- Supports the outer end of a hose reel's fixed axle line from a post whose position varies with welding and bending.
- Datum: the post's outer face, centred on its 39 mm hole.
- The shaft is 32 mm across and sticks out 21 mm. It doesn't turn, and may lie up to 1.5 mm off centre in any direction.
- On the shaft, a 35 mm collar ends level with the datum. The part must stop against it and so fix the post's distance along the shaft.
- Post: 6 mm steel with three tapped M6 holes on a 54 mm circle.
- A fixed arm round the part leaves a 76 mm opening.
- Load: up to 500 N across the shaft.
- Removed whenever seals are changed; oily and wet surroundings.
- 2,000 a year.

The part has to find the shaft first and be fixed second. It is therefore a loose plate: its bore fits closely, its screw holes don't.

I cut it from 6 mm S355 by laser, leave the bore small and machine it to 32.1 mm. The collar then bears on a ledge about 1.4 mm wide. Zinc plating protects it without spoiling the fit as paint would.

The three screw holes are 9 mm for M6, which gives the 1.5 mm of float every way. They need thick washers, and friction carries the load: three screws at only 3 kN each hold 3 x 3,000 x 0.15 = 1,350 N against 500.

At 72 mm outside, the plate still clears the arm's opening by 0.5 mm when pushed fully to one side, and keeps 4.5 mm of metal outside the holes.

The model, in FreeCAD:

```python
"""Steady."""

import math

import FreeCAD as App
import Part
from FreeCAD import Vector

PLATE = 6
M6 = 6
STEM_HEAD = 32
STEADY_D, STEADY_BORE, STEADY_BOLT_R, STEADY_FLOAT = 72, STEM_HEAD + 0.1, 27, 1.5

disc = Part.makeCylinder(STEADY_D / 2, PLATE)
holes = [Part.makeCylinder(STEADY_BORE / 2, PLATE)]
for angle in (90, 210, 330):
    a = math.radians(angle)
    centre = Vector(STEADY_BOLT_R * math.cos(a), STEADY_BOLT_R * math.sin(a), 0)
    holes.append(Part.makeCylinder(M6 / 2 + STEADY_FLOAT, PLATE, centre))

result = disc.cut(holes)
Part.show(result)
```
